- Pulls a collet holder home into the chuck of a measuring spindle. It stays in the holder when that is changed.
- Datum: the end face of the holder's pilot. The holder has an M8 thread 17 mm deep from there.
- Into the chuck from the datum: a cone narrows to a 16.5 mm bore at 4.5 mm. The spindle closes the bore at 22.5 mm.
- One M8 set screw with a 90° point, 2 mm flat at its tip, comes in from the side. Its axis lies 9 mm from the datum. Tightened, its tip stands 6.5 mm from the bore's axis and must pull this part away from the holder.
- After two turns of that screw (2.5 mm) the holder must come out.
- The screw is driven to 2 N m: 1.25 kN of thrust, about 0.9 kN of pull.
- 40 a year; changed often, by hand.

The side screw has to become an axial pull, so the bar carries a 45° cone to match the 90° point. It rises from an 11 mm neck at 9 mm to the full 16 mm at 11.5 mm. The point touches it 10 mm from the datum, at a radius of 6.5 mm, and still has 1 mm to go before it reaches the neck. Backed out by 2.5 mm, the tip stands at 9 mm and clears the 8 mm radius of the bar.

The bar ends 16 mm in, 6.5 mm short of the spindle, and a 1 mm chamfer helps it find the bore. A 3 mm collar seats on the pilot; two flats, 14 mm apart, take a spanner. The M8 thread follows a 6.2 mm relief, which lets the collar seat fully. Pull alone puts 900/30.2 = 30 MPa on that relief.

The screw also pushes sideways, and its pull acts off the axis: 1250 × 10 + 900 × 6.5 = 18,350 N mm at the pilot. Left to the relief, that is 18,350/23.4 = 784 MPa, or about 810 MPa with the pull, and quenched and tempered 42CrMo4 yields at about 750 MPa. The bore is no help: it is 0.25 mm away, and the bar's end would move only about 0.04 mm.

So the collar must take the bending. Its face, of 140 mm² and a section modulus of 349 mm³, stays closed from 18,350/349 × 140 + 900 = 8.3 kN. Tighten the bar in its holder to 20 N m: that gives about 12.5 kN, and 12,500/30.2 = 414 MPa in the relief. The bending left in the relief has to be tested. That is why it is 42CrMo4, quenched and tempered, turned, milled on the flats and blackened.

The part in build123d (millimetres):

```python
"""Drawbar. It stays in its holder, which comes off after two turns of the chuck's screw; z = 0 lies on the end of the holder's pilot, and the chuck lies toward -z."""

from build123d import *

RIGHT = (1, 0, 0)
BACK = (0, 1, 0)
UP = (0, 0, 1)
FAR = 400  # a cut that runs right through
ALL = (-FAR, FAR)
EDGE = 0.5  # broken edge and lead-in
DRAWBAR_D, DRAWBAR_L, DRAWBAR_NECK_D, DRAWBAR_NECK, DRAWBAR_FLATS = 16, 16, 11, (-9, -3), 14  # from the end of the holder's pilot
DRAWBAR_CONE = (DRAWBAR_D - DRAWBAR_NECK_D) / 2
DRAWBAR_THREAD = 8
DRAWBAR_THREAD_Z = (2, 14)
DRAWBAR_RELIEF_D = 6.2


def size(span):
    return span[1] - span[0]


CUT = Mode.SUBTRACT


def across(axis, at):
    return {"X": Plane.YZ.offset(at), "Y": Plane.XZ.offset(-at), "Z": Plane.XY.offset(at)}[axis]


def pad(sketch, axis, span, mode=Mode.ADD, place=Location()):
    """Extrudes a sketch along an axis."""
    way = (Rot(*place.orientation) * Pos({"X": RIGHT, "Y": BACK, "Z": UP}[axis])).position
    extrude(place * (across(axis, min(span)) * sketch), abs(size(span)), dir=way, mode=mode)


def outline(*corners):
    """A polygon; a third number rounds that corner."""
    with BuildSketch() as sketch:
        with BuildLine():
            Polyline([corner[:2] for corner in corners], close=True)
        make_face()
        for u, v, *radius in corners:
            if any(radius):
                fillet(sketch.vertices().sort_by_distance((u, v, 0))[0], radius[0])
    return sketch.sketch


def oblong(u, v, r=0):
    return outline((u[0], v[0], r), (u[1], v[0], r), (u[1], v[1], r), (u[0], v[1], r))


def block(x, y, z, r=0, axis="Z", mode=Mode.ADD, place=Location()):
    """A box between three spans, with the edges along the axis rounded."""
    u, v, span = {"X": (y, z, x), "Y": (x, z, y), "Z": (x, y, z)}[axis]
    pad(oblong(u, v, r), axis, span, mode, place)


def pocket(x, y, z, r=0, axis="Z", place=Location()):
    block(x, y, z, r, axis, CUT, place)


def turn(*profile, mode=Mode.ADD):
    """Revolves (diameter, z) points about Z; the profile is closed along the axis."""
    points = [(0, profile[0][1]), *[(d / 2, *rest) for d, *rest in profile], (0, profile[-1][1])]
    revolve(Plane.XZ * outline(*points), Axis.Z, mode=mode)


def shaft(start, *steps, edge=EDGE, blend=()):
    """A stepped round along Z with chamfered ends; each step is (diameter, z of its end). The corners in `blend` are rounded."""
    begins = [start + edge, *[z for _, z in steps[:-1]]]
    ends = [*begins[1:], steps[-1][1] - edge]
    flanks = [(d, z, EDGE * ((d, z) in blend)) for (d, _), span in zip(steps, zip(begins, ends)) for z in span]
    turn((steps[0][0] - 2 * edge, start), *flanks, (steps[-1][0] - 2 * edge, steps[-1][1]))


root, collar = DRAWBAR_NECK
with BuildPart() as drawbar:
    shaft(-DRAWBAR_L, (DRAWBAR_D, root - DRAWBAR_CONE), (DRAWBAR_NECK_D, collar), (DRAWBAR_D, 0), (DRAWBAR_RELIEF_D, DRAWBAR_THREAD_Z[0]), (DRAWBAR_THREAD, DRAWBAR_THREAD_Z[1]), edge=1)
    turn((DRAWBAR_D, root - DRAWBAR_CONE), (DRAWBAR_NECK_D, root))
    for side in (-1, 1):
        pocket((side * DRAWBAR_FLATS / 2, side * DRAWBAR_D), ALL, (collar, 0))

result = drawbar.part
```
